The 8 mm shaft of a small servo motor points down through a steel plate and ends 35 mm below it, where a 608 bearing (22 x 7 mm), flush with its end, must be held against 105 N of belt pull. The holder hangs from the plate's underside on two M4 screws through 5 mm holes in the plate, 26.5 mm from the shaft toward the belt's large wheel and 6.5 to either side, and has to stand inside the belt's loop: the belt runs 13.5 to 25.5 mm below the plate, its strands leave a 19.5 mm flanged pulley at 22° to the middle line, and a new belt must go on without disturbing the bearing. The floor is 37.5 mm below the plate; heat may lengthen the shaft a little, and 1,500 are built a year.

The bearing's seat must be square to the face that lies on the plate, or it bends the shaft. So the hanger is milled from 6061 bar, with face and seat cut in one set-up.

A leg between the strands carries a foot under the belt. The leg starts 14 mm from the shaft, clear of the pulley, and widens from 18 to 28 mm as the strands part, with about 3 mm to the belt's teeth. It is 20 mm deep. The pull bends it with 105 x 31.5 = 3300 N mm, about 2 MPa.

The foot is 28 mm round the shaft and begins 28 mm down, 2.5 under the belt. With the plate unscrewed and lifted together with its motor, a new belt slips over it and the bearing stays as set. The hanger ends at 36.5 mm, 1 above the floor.

The 22 mm seat is 7.3 deep over a thin lip, so the outer ring can float by 0.3 mm. The M4 threads are 10 deep. Their screws have 0.5 mm of play all round in the plate's holes, so the bearing on the shaft centres the hanger before they are tightened; held off centre, it would bend the shaft.

The part in FreeCAD (millimetres):

```python
"""Bearing hanger. It hangs from z = 0 and moves with the motor's plate. The belt slips over its foot, so that a new belt leaves the bearing as it was set."""

import FreeCAD as App
import Part
from FreeCAD import Vector

PITCH = {3: 0.5, 4: 0.7, 5: 0.8, 6: 1, 8: 1.25, 10: 1.5}
TAP_DRILL = {3: 2.5, 4: 3.3, 5: 4.2, 6: 5, 8: 6.8, 10: 8.5}
LEAD_IN = 0.5
PLATE = 5
M4_REACH = 40
ROLL_PLATE_FRONT = 34
OUTBOARD_D = 22
OUTBOARD_W = 7
OUTBOARD_FLOAT = 0.3
HANGER_H = 36.5
HANGER_HALF = 14
HANGER_LIP = 19
HANGER_LEG = [(-14, 9), (-26, HANGER_HALF), (-ROLL_PLATE_FRONT, HANGER_HALF)]  # stands inside the belt's loop
HANGER_CORNER_R = 3
HANGER_SCREWS = [(-26.5, -6.5), (-26.5, 6.5)]
HANGER_THREAD = 10


def rod(d, z0, z1, x=0, y=0):
    return Part.makeCylinder(d / 2, z1 - z0, Vector(x, y, z0))


def drill_depth(size, deep):
    return deep + 2.5 * PITCH[size]


def tapped(shape, places, size, deep):
    """Blind threads, with the tap drill's run-out under them."""
    for x, y in places:
        shape = shape.cut(rod(TAP_DRILL[size], -drill_depth(size, deep), 0, x, y))
        shape = shape.cut(rod(size, -deep, 0, x, y))
    return shape


def both_sides(half):
    """Corners of a whole outline from those on one side of the x axis."""
    return [*half, *[(x, -y) for x, y in reversed(half)]]


OUTBOARD_Z = PLATE - M4_REACH  # the shaft's end, from the plate's underside
HANGER_FOOT_Z, HANGER_SEAT_Z = OUTBOARD_Z + OUTBOARD_W, OUTBOARD_Z - OUTBOARD_FLOAT


def hanger_leg():
    points = [Vector(x, y, HANGER_FOOT_Z) for x, y in both_sides(HANGER_LEG)]
    face = Part.Face(Part.makePolygon([*points, points[0]]))
    return face.extrude(Vector(0, 0, -HANGER_FOOT_Z))


def hanger_foot():
    corners = both_sides([(0, HANGER_HALF), HANGER_LEG[-1]])
    points = [Vector(x, y, -HANGER_H) for x, y in corners]
    edges = [Part.LineSegment(a, b).toShape() for a, b in zip(points, points[1:])]
    edges.append(Part.Arc(points[-1], Vector(HANGER_HALF, 0, -HANGER_H), points[0]).toShape())
    return Part.Face(Part.Wire(edges)).extrude(Vector(0, 0, HANGER_FOOT_Z + HANGER_H))


hanger = hanger_leg().fuse(hanger_foot()).removeSplitter()
corners = [
    e for e in hanger.Edges
    if abs(e.CenterOfMass.x + ROLL_PLATE_FRONT) < 0.01 and abs(abs(e.CenterOfMass.y) - HANGER_HALF) < 0.01
]
hanger = hanger.makeFillet(HANGER_CORNER_R, corners)

hanger = hanger.cut(rod(OUTBOARD_D, HANGER_SEAT_Z, HANGER_FOOT_Z))
hanger = hanger.cut(rod(HANGER_LIP, -HANGER_H, HANGER_SEAT_Z))
hanger = hanger.cut(
    Part.makeCone(OUTBOARD_D / 2, OUTBOARD_D / 2 + LEAD_IN, LEAD_IN, Vector(0, 0, HANGER_FOOT_Z - LEAD_IN))
)
hanger = tapped(hanger, HANGER_SCREWS, 4, HANGER_THREAD)

result = hanger
Part.show(result)
```
